Close the front of a grease-filled worm gear case on an underwater instrument tilt, steady the worm's tip, and stop the tilt at both ends.

Datum: the worm's axis and the case's front face.
- Case face: 60 mm wide, upright sides to 62.5 mm above the axis, closing to a 19 mm radius below. M4 screws at ±24, 22.5 and 55.5 up. Two 4 mm dowels at ±24, 14.5 up, stand 6 mm proud.
- Worm shaft: 8 mm, ending 11 mm ahead of the face. Side load 200 N, no end load; the plastic case grows along it when warm.
- Tilt axis: across, 39 mm up, 24 mm behind the face. A 6 mm pin on it, 11.5 mm to one side, reaches 31 mm from that axis, with a 1.1 mm end chamfer. Stop it 23° above and below level. A stalled motor presses with 500 N.
- Grease is filled from this side. Sea water outside.

20 a year.

One 10 mm acetal plate does all three jobs. Acetal runs on a steel shaft without a bush, doesn't corrode, and grows with the plastic case. It is milled with bore, pocket and dowel holes in one set-up, since their positions set the mesh and the stops.

The shaft runs in a plain 8.1 mm through hole. It stands 1 mm proud, so it can slide as the case warms and never pushes on the plate. Side load is 200 N / (8 x 10 mm) = 2.5 MPa.

The stops are the upper and lower walls of a pocket, 12 mm wide and 28.9 high, centred on the pin at mid-range. The pin's shoulder meets them at 23°. The pocket is 7.5 mm deep for a tip that enters 7, with 2.5 mm of floor left to hold the grease. The pin lands on a small area at 500 N, so denting at a stall has to be tested.

An M6 hole 17 mm above the worm's axis takes the grease plug.

The model, in CadQuery:

```python
"""Worm yoke. The gear case's lid. It is the worm's second bearing, and takes no thrust."""

from math import acos, atan2, cos, hypot, radians, sin, tan
import cadquery as cq

POD_Z = 411
BAR_Z = 321
TILT_RANGE = [-29, 17]  # the tilt's turn in degrees from its zero position, where the instruments dip 5: the pin is level midway, at -6, and meets the pocket's walls 23 to either side, before an instrument hits the vehicle
MODULE = 2
TEETH = 26
WORM_D = 26
WHEEL_PIN_D = 6
WHEEL_PIN_X = 11.5
WHEEL_PIN_REACH = 31
STOP_R = 3.4
STOP_DEEP = 7.5
CHEEK_X = 18
CHEEK_T = 12
CHEEK_SCREW = 16.5
CASE_TOP = 23.5
CASE_HIP = 30
CASE_R = 19
DOWEL_D = 4
DOWEL_DROP = 24.5
DOWEL_HOLE = 7.5
GREASE_DROP = 22
YOKE_T = 10
YOKE_BORE = 8.1
WHEEL_D = MODULE * TEETH
CENTRES = (WHEEL_D + WORM_D) / 2
WORM_Z = BAR_Z - CENTRES
CLEAR = {3: 3.4, 4: 4.5, 5: 5.5, 6: 6.6, 8: 9, 10: 10.5}  # clearance holes


def hole(place, d, deep):
    """A drilled hole that enters at place and runs along its -z."""
    tip = deep + d / 2 / tan(radians(59))
    drill = (
        cq.Workplane("XZ")
        .polyline([(0, 0), (d / 2, 0), (d / 2, -deep), (0, -tip)])
        .close()
        .revolve(360, (0, 0), (0, 1))
    )
    return drill.val().moved(place)


SIDES = (-1, 1)
CHEEK_HOLES = [(s * (CHEEK_X + CHEEK_T / 2), BAR_Z - POD_Z + k * CHEEK_SCREW) for s in SIDES for k in SIDES]
DOWELS = [(s * (CHEEK_X + CHEEK_T / 2), CENTRES - DOWEL_DROP) for s in SIDES]  # from the worm's axis
YOKE_HOLES = [(x, y + POD_Z - WORM_Z) for x, y in CHEEK_HOLES]


def shield(half, top, hip, r, corner, thick):
    """Seen along the worm: upright sides from top down to hip, which then close in on a round of radius r about its axis."""
    touch = atan2(hip, half) - acos(r / hypot(half, hip))
    return (
        cq.Workplane("XY")
        .polyline([(-half, top), (-half, hip), (0, r / sin(touch)), (half, hip), (half, top)])
        .close()
        .extrude(thick)
        .edges("|Z")
        .filter(lambda e: abs(e.Center().y - hip) < 0.01)
        .fillet(6)
        .edges("|Z and <Y")
        .fillet(r)
        .edges("|Z and >Y")
        .chamfer(corner)
    )


def stop_pocket():
    """Its upper and lower walls are the tilt's stops: they meet the shoulder of the wheel pin's chamfered tip."""
    swing, reach = radians(TILT_RANGE[1] - TILT_RANGE[0]) / 2, WHEEL_PIN_REACH - 0.19 * WHEEL_PIN_D
    height = round(2 * reach * sin(swing) + WHEEL_PIN_D * cos(swing), 2)
    return (
        cq.Workplane("XY", origin=(WHEEL_PIN_X, CENTRES, 0))
        .rect(2 * WHEEL_PIN_D, height)
        .extrude(STOP_DEEP)
        .edges("|Z")
        .fillet(STOP_R)
    )


part = (
    shield(CHEEK_X + CHEEK_T, CENTRES + CASE_TOP, CENTRES - CASE_HIP, CASE_R, 1, YOKE_T)
    .cut(stop_pocket())
    .copyWorkplane(cq.Workplane("XY", origin=(0, 0, YOKE_T)))
    .pushPoints([(0, 0)])
    .hole(YOKE_BORE)
    .pushPoints(YOKE_HOLES)
    .hole(CLEAR[4])
    .pushPoints([(0, CENTRES - GREASE_DROP)])
    .hole(6)  # M6
)
for x, y in DOWELS:
    part = part.cut(cq.Workplane(obj=hole(cq.Location((x, y, 0), (1, 0, 0), 180), DOWEL_D, DOWEL_HOLE)))

result = part
```
